We need a bracket that hangs a floor sensor under the steel chassis plate of an indoor delivery robot. One robot has two: one holds a magnetic track sensor (110 mm wide, 120 g), the other a tag reader (68 mm wide, 100 g).

Take the plate's underside as zero. The plate has two M4 threads, 44 mm apart, 18 mm behind the sensor's flat back. The sensor's back has two M4 threads, also 44 mm apart and 11 mm above its underside. That underside must hang 56 mm below the plate, and be adjustable by at least 3 mm up and down.

The track sensor measures a weak magnetic field, so nothing near it may disturb that. Expect mop water and an occasional 10 N knock at the bottom edge. 300 a year.

The sensor needs an upright face and the chassis a level one, so a single bend does the job. I cut the blank by laser from 2 mm aluminium 5052. It is non-magnetic, stands mop water bare and bends without cracking.

The web reaches down to the sensor's underside, 56 mm below the plate. The foot runs 28 mm back and has two 4.5 mm holes at 18 mm. In the web, two upright slots let the M4 screws move 4 mm either way, which covers the adjustment asked for.

At 68 mm wide, the bracket backs the whole tag reader and leaves metal outside both screws. A 10 N knock at the bottom makes 10 × 56 = 560 N mm. Across the foot's two holes that is about 14 MPa, so 2 mm is ample. Tumbling takes the burrs off its edges.

The part in CadQuery (millimetres):

```python
"""Sensor bracket. It hangs under the chassis. z = 0 is the floor, the plate's underside lies at z = 80, and the sensor's back at y = 0."""

import cadquery as cq

THIN = 2
CHASSIS_Z = 80  # the plate's underside, above the floor
SENSOR_W, SENSOR_FOOT, SENSOR_HOLE, SENSOR_PITCH, SENSOR_SLOT = 68, 28, 18, 44, 8
SENSOR_Z, SENSOR_SCREW_Z = 24, 35  # heights of the sensor's underside, 56 below the plate, and of its screws
SIDES = (1, -1)
CLEAR = {3: 3.4, 4: 4.5, 5: 5.5, 6: 6.6, 8: 9}  # ISO 273 clearance holes

SENSOR_HOLES = [(side * SENSOR_PITCH / 2, SENSOR_HOLE) for side in SIDES]

# a bent sheet, with an inside radius of one thickness
bracket = (
    cq.Workplane("YZ")
    .polyline([
        (0, SENSOR_Z),
        (THIN, SENSOR_Z),
        (THIN, CHASSIS_Z - THIN),
        (SENSOR_FOOT, CHASSIS_Z - THIN),
        (SENSOR_FOOT, CHASSIS_Z),
        (0, CHASSIS_Z),
    ])
    .close()
    .extrude(SENSOR_W / 2, both=True)
    .edges(cq.selectors.NearestToPointSelector((0, THIN, CHASSIS_Z - THIN)))
    .fillet(THIN)
    .edges("|X and <Y and >Z")
    .fillet(2 * THIN)
)

holes = (
    cq.Workplane("XY", origin=(0, 0, CHASSIS_Z))
    .pushPoints(SENSOR_HOLES)
    .circle(CLEAR[4] / 2)
    .extrude(-THIN)
)

slots = (
    cq.Workplane("XZ")
    .pushPoints([(x, SENSOR_SCREW_Z) for x, _ in SENSOR_HOLES])
    .slot2D(SENSOR_SLOT + CLEAR[4], CLEAR[4], 90)  # sets the sensor's height
    .extrude(-THIN)
)

result = bracket.cut(holes).cut(slots)
```
